A carriage rolls along the back of a welded box beam, 320 mm square, on two hardened guideways. Each guideway run is 4,500 mm long and rests on two of these pieces, end to end. Measured from the beam's middle, the guideway's back edge is at 120 mm and its running edge at 200; it is 25 mm thick, and its M10 screws stand at 137 mm, every 250 mm, and reach 16 mm below it. Through two rollers 790 mm apart the carriage presses the upper guideway toward the beam's middle with 13 kN and pulls it off its seat with 10 kN. The beam is not straight after welding, but the guideway must be. The shop's mill takes 2.4 m, and it can grind longer work. The yearly need is 24.

The guideway's straightness has to come from this piece, not from the beam. I use S235 flat bar, 50 × 25, because it welds well to the beam. It is sawn to 2,250, half the run, which still fits the mill. After welding against a straightedge it is ground and drilled, so the beam's distortion drops out.

The 13 kN shouldn't rest on screw friction. A ledge 15 wide and 5 high therefore runs the full length on the side toward the beam's middle, and the guideway's back edge bears on it. That leaves a seating face 35 wide beside it.

Nine M10 threads at 250 pitch take the pull. The 20 mm left under the seating face holds the whole 16 mm of screw. The row starts half a pitch from each end, so the spacing carries on unbroken across the joint between two seats.

CAD program (CadQuery, mm):

```python
"""Beam seat. Its back lies on the beam at z = 0; y = 0 is 130 mm from the beam's middle, and +y points away from that middle."""

import cadquery as cq

RAIL_W = 80
RAIL_BOLT = 63  # from the running edge
RAIL_M = 10
RAIL_PITCH = 250
LEDGE = 5
SHORT = 1500
Y_RUN = [SHORT] * 3
Y_RAIL_EDGE = 200  # above and below the beam's middle
BEAM_SEAT_W = 50
BEAM_SEAT_T = 20
BEAM_SEAT_LENGTH = sum(Y_RUN) // 2
BEAM_SEAT_UP = 130

BEAM_LEDGE = (-BEAM_SEAT_W / 2, Y_RAIL_EDGE - RAIL_W - BEAM_SEAT_UP)
BOLT_Y = Y_RAIL_EDGE - RAIL_BOLT - BEAM_SEAT_UP

# A flat bar with a ledge that stands between two values of y.
ledge = cq.Workplane("XY", origin=(0, BEAM_LEDGE[0], 0)).box(
    BEAM_SEAT_LENGTH,
    BEAM_LEDGE[1] - BEAM_LEDGE[0],
    BEAM_SEAT_T + LEDGE,
    centered=(True, False, False),
)

result = (
    cq.Workplane("XY")
    .box(BEAM_SEAT_LENGTH, BEAM_SEAT_W, BEAM_SEAT_T, centered=(True, True, False))
    .union(ledge)
    .copyWorkplane(cq.Workplane("XY", origin=(0, BOLT_Y, BEAM_SEAT_T + LEDGE)))
    .rarray(RAIL_PITCH, 1, BEAM_SEAT_LENGTH // RAIL_PITCH, 1)
    .hole(RAIL_M)
)
```
